The port in a robotic mower's nose receives the dock's tongue and carries two charging springs.

Datum: the ground under the middle of the rear axle; x across, y to the tail, z up; mm.

- Tongue: 62 wide, 14 high, centred on z = 177.5, enters level along +y.
- The shell's nose passes through (0, -455.7, 177.5), leaning back about 15 degrees below z = 180 and 18 above; its opening follows the port with 0.5 to 0.6 gap at the surface. The port's mouth stands proud of it, in a plane through (0, -458, 177.5) that leans back 20 degrees.
- Springs: 10 wide, fitted from behind. Each has an eye at x = ±21 on a seat facing the tail at y = -394, for a 2.9 screw. The leaf runs forward within |x| = 30 to 37.7, and its tip, at y = -439, needs a rest on its outer side at |x| = 37.7.
- Two shell bosses end at z = 190, at x = ±24, y = -384, drilled from below for 3.9 screws.
- Docking push: 60 N toward the tail.
- 21.6 V, 1.5 A; rain and clippings.
- 30,000 a year.

Live springs in a place that collects dry grass call for a flame-retardant plastic, so I mould the port in PC-ABS V0.

It is a funnel with walls of 2.5 to 3 mm, and about 4 mm at the shoulder 8 mm behind the mouth. It runs from a mouth of 110 × 43 mm, about 2 mm proud of the nose at the middle, to a throat about 84 mm wide at y = -402. Everything is laid out to draw along y. Windows in the back wall, 9.4 × 10.4 mm, let each bent spring pass in from behind. Two bosses behind that wall carry the eyes. Inside, a rib on each side stands at |x| = 37.7 as the rest for the tip. The ribs leave 75 mm between them, about 6.5 mm on each side of the tongue. Alone they would be too loose: each spring reaches only 1 mm into the tongue's path, so a tongue more than 1 mm off centre could miss one spring and get no charge across, and one more than about 6.5 mm off would stop on the square front end of a rib. So on each side a rail above the spring and one below it, 0.5 mm clear of it, slope in from the mouth and stand 63 mm apart where the springs press. There the tongue is at most 0.5 mm off centre, and still pushes each spring back by at least 0.5 mm. As it passes the front ends of the ribs, the slopes hold it 0.9 mm inside them. They lie at 52 degrees to its travel, so it slides in on them while friction stays under 0.78; plastic on plastic has about 0.3. Toward the back wall the rails close to 62.5 mm, which is their draft.

A tab 3.2 mm thick reaches back under the shell's bosses. Its screw holes are slots open to the tail, because round holes would need a slide in the mould. The docking push drives the closed end of each slot against its screw. On leaving the dock, the screws' grip has only the light drag of the springs to hold.

The model, in build123d:

```python
"""Port."""

import math
from build123d import *

WALL = 2.5
DRAFT = 1
CORE_DRAFT = 0.6
CLEAR_D = 4.4
SMALL_BOSS_D, SMALL_PILOT_D = 6.4, 2.3  # for ST2.9 screws
PORT_AT, PORT_LEAN = (0, -458, 177.5), 20
PORT = [(43, -21.5, 6), (55, 6, 20), (54, 21.5, 8)]
PORT_BACK_Y, PORT_THROAT = -402, (84, 27)
PORT_TAB_Z, PORT_TAB_T, PORT_SCREW = 190, 3.2, (24, -384)
# Rails for the tongue: gap at the back wall and at the contacts' tips, height from the port's middle, and (x, y) where the upper ones leave the wall
RAIL_GAP, RAIL_RISE, RAIL_FRONT = (62.5, 63.3), 6.7, (52, -455)
CONTACT_T = 0.46
CONTACT_W = 10
CONTACT_X, CONTACT_SCREW_X, CONTACT_Y = 37, 21, -394
CONTACT_RUN = (22, 18, 17, 14)  # tab, leaf, ramp and lead-in
CONTACT_BENDS = (90, 24, -56)


def lean(height, draft=DRAFT):
    return abs(height) * math.tan(math.radians(draft))


def whole(half):
    """A symmetric plan or pattern from its +x half."""
    return [*half, *((-p[0], *p[1:]) for p in reversed(half) if p[0])]


def oblong(w, l, r, x=0, y=0):
    return [(x + w / 2, y - l / 2, r), (x + w / 2, y + l / 2, r), (x - w / 2, y + l / 2, r), (x - w / 2, y - l / 2, r)]


def outline(corners, grow=0.0):
    """The wire round a plan whose corners run anticlockwise, offset outward by grow."""
    points, arcs = [Vector(c[0], c[1]) for c in corners], []
    for k, (p, corner) in enumerate(zip(points, corners)):
        a, b = (p - points[k - 1]).normalized(), (points[(k + 1) % len(points)] - p).normalized()
        turn = math.atan2(a.cross(b).Z, a.dot(b))
        out = (a + b).cross(Vector(0, 0, 1)).normalized()
        p += out * (grow / math.cos(turn / 2))
        r = max(corner[2] + math.copysign(1, turn) * grow, 0.4) if corner[2:] and corner[2] else 0
        back, bulge = r * math.tan(abs(turn) / 2), math.copysign(r / math.cos(turn / 2) - r, turn)
        arcs.append((p - a * back, p - out * bulge, p + b * back) if r else (p,))
    edges = []
    for arc, following in zip(arcs, arcs[1:] + arcs[:1]):
        edges += [Edge.make_three_point_arc(*arc)] if arc[1:] else []
        edges.append(Edge.make_line(arc[-1], following[0]))
    return Wire(edges)


def slab(corners, z0, z1, grow=0.0, draft=DRAFT, on=Plane.XY):
    """A plan drawn at z0 that narrows by its draft toward z1."""
    return Solid.make_loft([on.offset(z) * outline(corners, g) for z, g in ((z0, grow), (z1, grow - math.copysign(lean(z1 - z0, draft), draft)))], ruled=True)


def pin(d, z0, z1, draft=CORE_DRAFT, at=(0, 0)):
    """A boss or core pin of diameter d at z0 that narrows by its draft toward z1."""
    base = Plane((*at[:2], z0), x_dir=(1, 0, 0), z_dir=(0, 0, z1 - z0))
    return Solid.make_cone(d / 2, d / 2 - math.copysign(lean(z1 - z0, draft), draft), abs(z1 - z0), base) if draft else Solid.make_cylinder(d / 2, abs(z1 - z0), base)


def polar(r, angle):
    return r * math.cos(math.radians(angle)), r * math.sin(math.radians(angle))


def both(shape):
    return [shape, shape.mirror(Plane.YZ)]


FRONT_VIEW = Plane.XZ
PORT_FACE = Plane(PORT_AT, x_dir=(1, 0, 0), z_dir=(0, -math.cos(math.radians(PORT_LEAN)), math.sin(math.radians(PORT_LEAN))))


def port_section(back, grow):
    return Pos(0, back, 0) * (PORT_FACE * outline(whole(PORT), grow))


def port_funnel(depth):
    """The port's outside, or what lies deeper than depth in it."""
    share = depth / WALL
    throat = FRONT_VIEW.offset(depth - PORT_BACK_Y) * outline([(PORT_THROAT[0] / 2 - 2, PORT_AT[2] - PORT_THROAT[1] / 2, 5), (PORT_THROAT[0] / 2 + 0.5, PORT_AT[2] + 3, 12), (PORT_THROAT[0] / 2, PORT_AT[2] + PORT_THROAT[1] / 2 - 1, 5), (-PORT_THROAT[0] / 2, PORT_AT[2] + PORT_THROAT[1] / 2 - 1, 5), (-PORT_THROAT[0] / 2 - 0.5, PORT_AT[2] + 3, 12), (2 - PORT_THROAT[0] / 2, PORT_AT[2] - PORT_THROAT[1] / 2, 5)], -depth)
    return Solid.make_loft([port_section(-share, -1.15 * depth), port_section(8 - share, -0.3 - 1.6 * depth), port_section(14 - 2 * share, -4 - depth), throat], ruled=True)


def contact_line():
    """Corners (x, y) of the contact's middle line, from its screw to its tip."""
    points, heading = [(CONTACT_X - CONTACT_RUN[0], CONTACT_T / 2)], 0
    for run, bend in zip(CONTACT_RUN, (*CONTACT_BENDS, 0)):
        points.append(tuple(a + b for a, b in zip(points[-1], polar(run, heading))))
        heading -= bend
    return points


z, back, (tip_x, tip_y) = PORT_AT[2], FRONT_VIEW, contact_line()[-1]
rest_x = tip_x + CONTACT_T / 2 * math.cos(math.radians(sum(CONTACT_BENDS[1:])))
with BuildPart() as port:
    add(port_funnel(0))
    add(port_funnel(WALL), mode=Mode.SUBTRACT)
    # ribs that the contacts' tips press on, tab for the shell's screws, and bosses and windows for the contacts
    rib = Solid.make_loft([back.offset(-y) * outline(oblong(20, t, 0, rest_x + 10, z)) for y, t in ((PORT_BACK_Y, 2.4), (CONTACT_Y + tip_y - 4, 1.4))])
    add(both(rib & port_funnel(WALL / 2)))
    # rails below and above the contacts, which bring the tongue to the middle
    levels = ((PORT_BACK_Y, RAIL_GAP[0] / 2, 2.4), (CONTACT_Y + tip_y, RAIL_GAP[1] / 2, 1.6), (RAIL_FRONT[1], RAIL_FRONT[0], 1.2))
    for rail_z in (z - RAIL_RISE, z + RAIL_RISE):
        rail = Solid.make_loft([back.offset(-y) * outline(oblong(20, t, 0, x + 10, rail_z)) for y, x, t in levels], ruled=True)
        add(both(rail & port_funnel(WALL / 2)))
    add(slab(oblong(2 * PORT_SCREW[0] + 14, PORT_TAB_T, 1, 0, PORT_TAB_Z - PORT_TAB_T / 2), 1 - PORT_BACK_Y, -PORT_SCREW[1] - 8, 0, CORE_DRAFT, back))
    add([slab(oblong(CLEAR_D, 30, 2.1, x, y + 15 - CLEAR_D / 2), PORT_TAB_Z - 5, PORT_TAB_Z + 1, 0, 0) for x, y in whole([PORT_SCREW])], mode=Mode.SUBTRACT)
    add(both(back * pin(SMALL_BOSS_D, 1 - PORT_BACK_Y, -CONTACT_Y, at=(CONTACT_SCREW_X, z))))
    add(both(back * pin(SMALL_PILOT_D, -CONTACT_Y, 1.2 - PORT_BACK_Y, at=(CONTACT_SCREW_X, z))), mode=Mode.SUBTRACT)
    add(both(slab(oblong(9.4, CONTACT_W + 0.4, 0.5, CONTACT_X - 3.8, z), -PORT_BACK_Y - 1, 1 + WALL - PORT_BACK_Y, 0, 0, back)), mode=Mode.SUBTRACT)

result = port.part
```
